When an exoskeleton's shank leans, the load pushes the ankle's steel cross sideways along its own pins, towards the ears of an aluminium yoke. Something must take that push between cross and ear.

- Gap between the cross's end face and the ear: 0.6 mm with the cross centred, the same at the opposite ear.
- Wanted end play over both sides: 0.1 to 0.3 mm.
- Pin through the gap: 16.04 mm.
- Cross's end face: 24 mm square round the pin.
- Ear: 40 mm wide, with a 22 mm hole; the bush in that hole ends 0.2 mm below the surface.
- Push: estimated at 5.4 kN at the peak, with a slow swing up to 40°.
- Greased; 40 a year.

Steel rubbing on aluminium under 5.4 kN would gall, so a loose washer of phosphor bronze goes between. It is cut from 0.5 mm sheet by laser and tumbled, which takes off the burr that would otherwise eat the end play.

Two washers of 0.5 mm in two gaps of 0.6 leave 0.2 mm of play, in the middle of what is asked.

The outside is 30 mm. The bush stands back, so only the ear outside its 22 mm hole supports the washer, and the cross presses only where its 24 mm square overlaps that. About 180 mm² is left, which gives 30 MPa. A washer much smaller than 30 mm would lose the square's corners, where most of that area lies.

The bore is 16.3 mm, so the washer turns freely on the pin and is held captive by it.

The part in build123d (millimetres):

```python
"""Ankle thrust washer."""

from collections import namedtuple
from build123d import *

Yoke = namedtuple("Yoke", "height span gap width boss floor bore bush_flange flange_t holes screw")
UPPER_YOKE = Yoke(55, 76, 52, 40, 40, 12, 22, 30, 1.5, (38, 22), 6)
Trunnion = namedtuple("Trunnion", "bore press floor end screw screw_l")      # floor and end: from the middle of the cross
MAIN_TRUNNION = Trunnion(16, 0.04, 10, UPPER_YOKE.span / 2, 4, 35)
THRUST_T = 0.5
THRUST_PLAY = 0.3
size = UPPER_YOKE
trunnion = MAIN_TRUNNION

with BuildPart() as washer:
    with BuildSketch():
        Circle(size.bush_flange / 2)
        Circle((trunnion.bore + THRUST_PLAY) / 2, mode=Mode.SUBTRACT)
    extrude(amount=THRUST_T)

result = washer.part
```
